At a machine's doorway one floor rail ends free, and this part must hold that end to the machine's bed so that a door running 8 mm behind the rail never touches it. Take the bed beam's upright front face as datum: the rail's rear face is parallel to it, 200 mm away. Both tubes are 100 mm high, stand on the floor and have 10 mm corner radii. Door guides cross the space with their undersides 5 mm above the floor. Sill plates leave a gap 100 mm wide along the beam, and a sheet on the door passes 25 mm in front of the beam, or 10 mm from 70 mm above the floor upward. The sheet's lower edge is 40 mm above the floor, the door's 10 mm. Allow for a person's shove of 500 N on the wall above. Twelve a year, indoors.

Everything between rail and bed has to pass under the door guides, so the tie lies flat on the floor and may be 5 mm thick. I cut it from 5 mm S235 and fold up one end 60 mm high. That leg lies on the flat of the bed beam, above its rounded corner, and gives a long weld. It leaves 20 mm to the passing sheet, and ends 10 mm under the sheet's wider part.

The floor leg is 201.3 mm long, slightly more than the 200 mm gap. The rail's lower corner is round, and at 5 mm above the floor its surface lies 1.3 mm further back. The strap reaches in under the curve and meets the metal there, so the weld has no gap to bridge.

The width of 96 mm leaves 2 mm to each sill plate. Pulled with 500 N, the floor leg carries 500/(96 × 5) = 1 MPa. The pull also bends the upright leg: if only its top edge were welded, 57.5 mm above the line of the pull, that would make 500 × 57.5/(96 × 5²/6) = 72 MPa, under a third of the 235 MPa at which S235 yields. So stiffness and weld length count here, not strength. It is painted with the bed.

The part in OpenSCAD (millimetres):

```openscad
// Rail strap

$fn = 96;

TUBE = 100;
RAIL_WALL = 5;
BEAM_W = 200;
BEAM_REAR = TUBE + BEAM_W;
BED_Y = BEAM_REAR;
TIE_T = 5;
TIE_H = 60;
STRAP_X = [1682, 1778];

function arc(centre, r, from, to, steps = $fn / 4) =
    [for (k = [0 : steps])
        let (a = from + (to - from) * k / steps)
        centre + r * [cos(a), sin(a)]];

// The section of a bent sheet, with the inner radius r
module strip(reach, height, t, r) {
    centre = [r + t, r + t];
    polygon(concat(
        [[0, height]],
        arc(centre, r + t, 180, 270),
        [[reach, 0], [reach, t]],
        arc(centre, r, 270, 180),
        [[t, height]]
    ));
}

// A bent plate that lies on the floor, from the bed outward
module floor_angle(reach, length) {
    rotate([90, 0, 0])
        linear_extrude(height = length, center = true)
            strip(reach, TIE_H, TIE_T, TIE_T);
}

corner = 2 * RAIL_WALL;

floor_angle(BED_Y - TUBE + corner - sqrt(pow(corner, 2) - pow(corner - TIE_T, 2)), STRAP_X[1] - STRAP_X[0]);
```
